- Packing plate in a museum handling stand. It lies between a level steel disc and six upright posts that carry a 110 kg satellite stack.
- Datum: the disc's axis and top face. The disc is 410 mm across and 15 mm thick, with six M12 threads right through it, 60° apart on a 286 mm circle.
- Each post is 22 mm across, with a flat shoulder and an M12 stud 26 mm long that passes through this plate into the disc.
- The studs must not stick out under the disc, and each needs at least 12 mm of thread in it.
- Load: 1.1 kN down, shared by six posts; twice that over door sills.
- Indoors, handled and knocked.
- One a year.

The stud settles the thickness. Under 11 mm it would come out below the disc, and over 14 mm it would have less than one diameter of thread. I take 12 mm plate, which leaves 14 mm in the disc's 15.

The plate is a plain round of 316 mm. The posts' feet reach a radius of 154 mm, so each stands wholly on it with 4 mm to spare.

The six holes are 13.5 mm. The threads in the disc place the posts, and the plate only has to let the studs past. A shoulder then bears on about 200 mm², which is under 2 MPa at the doubled load, so mild steel is ample.

Laser cutting gives outline and holes in one go with no tooling. Paint keeps rust off.

CAD program (OpenSCAD, mm):

```openscad
// Post plate.

$fn = 96;

CLEAR_12 = 13.5;
POST_PLATE_D = 316;
POST_PLATE_T = 12;
POST_R = 143;
POSTS = 6;

eps = 0.01;

module holes(r, count, d, depth) {
    for (i = [0 : count - 1])
        rotate([0, 0, 360 * i / count])
            translate([r, 0, -eps])
                cylinder(d = d, h = depth + 2 * eps);
}

difference() {
    cylinder(d = POST_PLATE_D, h = POST_PLATE_T, $fn = 360);
    holes(POST_R, POSTS, CLEAR_12, POST_PLATE_T);
}
```
